Design the floor under a small robot's soft lithium pouch pack. The datum is the axle's middle, y rearward, z up.
- Pack: 30 x 42 x 16 mm, 42 g, centred at y = -3. Nothing hard or sharp may press into its underside.
- Below: 113 g of steel ballast, flat on top at z = -27, covering x = ±16.5 and y = -24 to 10. It must stay down when the robot is thrown over.
- Lower shell: four round posts, 4.2 mm across, tops at z = -23.5, at x = ±6, y = -28.5 and 22.5.
- Frame: a 7.6 mm round foot comes down on each post and can press on this part there.
- Foam above the pack takes its swelling.
- Quantity: 50,000 a year.

A pouch pack needs a flat, stiff bed, and the ballast beneath needs a lid. One plate does both: 1.2 mm of injection-moulded ABS, lying directly on the steel.

Past each end of the pack the plate runs out in a 20 mm wide tongue to reach the posts. There it carries four collars, 7.6 mm across, whose tops are level with the posts at z = -23.5. The frame's feet stop on the posts and so can't be counted on to clamp the collars, but they keep the tray from rising by more than the moulding tolerances. The foam above the pack, squeezed from 3.5 to 2.5 mm, takes up that play and holds pack and tray down on the steel. So the tray needs no screw of its own and no screw head lies under the pack. The bores are 4.5 mm at the top and slip over the posts.

Two side walls, 6 mm high and 1.2 thick, keep the pack from sliding along the axle, with about 0.15 to 0.2 mm of play each side. They stop short of the pack's corners. The ends have no wall.

CAD program (build123d, mm):

```python
"""Battery tray. The pack's rigid floor; the frame's feet keep its collars down, and it holds the ballast down."""

from math import radians, tan
from build123d import *

DRAFT, FINE_DRAFT = 1.0, 0.6
BOSS_D = 4.2
RIB = 1.2
BALLAST_TOP = -27
TRAY_T, TRAY_WALL_H = 1.2, 6
BATTERY, BATTERY_Y, BATTERY_Z = (30, 42, 16), -3, BALLAST_TOP + TRAY_T
WELL_X = 6
WELL_Y = 25.5
WELL_Z = -23.5
WELL_D = 7.6
WELLS = [(x, BATTERY_Y + y) for x in (-WELL_X, WELL_X) for y in (-WELL_Y, WELL_Y)]
UP = (Align.CENTER, Align.CENTER, Align.MIN)


def lean(height, draft=DRAFT):
    return abs(height) * tan(radians(draft))


def post(x, y, tip, root, d=BOSS_D, draft=FINE_DRAFT, on=Plane.XY, mode=Mode.ADD):
    """A drafted round post, d across at its free end."""
    with Locations(on.location * Plane((x, y, root), z_dir=(0, 0, tip - root)).location):
        Cone(d / 2 + lean(tip - root, draft), d / 2, abs(tip - root), align=UP, mode=mode)


def rib(x, y, tip, root, w, l, draft=FINE_DRAFT, corner=0, on=Plane.XY, mode=Mode.ADD):
    """A drafted rib or pad, w by l at its free end."""
    grow = lean(tip - root, draft)
    with BuildSketch(Plane(on.location * Plane((x, y, root), (1, 0, 0), (0, 0, tip - root)).location)) as foot:
        if corner:
            RectangleRounded(w + 2 * grow, l + 2 * grow, corner + grow)
        else:
            Rectangle(w + 2 * grow, l + 2 * grow)
    extrude(foot.sketch, abs(tip - root), taper=draft, mode=mode)


with BuildPart() as tray:
    with BuildSketch(Plane.XY.offset(BALLAST_TOP)):
        with Locations((0, BATTERY_Y)):
            RectangleRounded(BATTERY[0] + 2 * RIB + 0.6, BATTERY[1], 2)
            RectangleRounded(2 * WELL_X + WELL_D + 0.4, 2 * WELL_Y + WELL_D + 0.4, WELL_D / 2 + 0.2)
    extrude(amount=TRAY_T)
    for way in (-1, 1):
        rib(way * (BATTERY[0] + RIB + 0.4) / 2, BATTERY_Y, BATTERY_Z + TRAY_WALL_H, BATTERY_Z, RIB, BATTERY[1] - 5)
    for x, y in WELLS:
        post(x, y, WELL_Z, BATTERY_Z, WELL_D)
        post(x, y, WELL_Z, BALLAST_TOP, BOSS_D + 0.3, mode=Mode.SUBTRACT)

result = tray.part
```
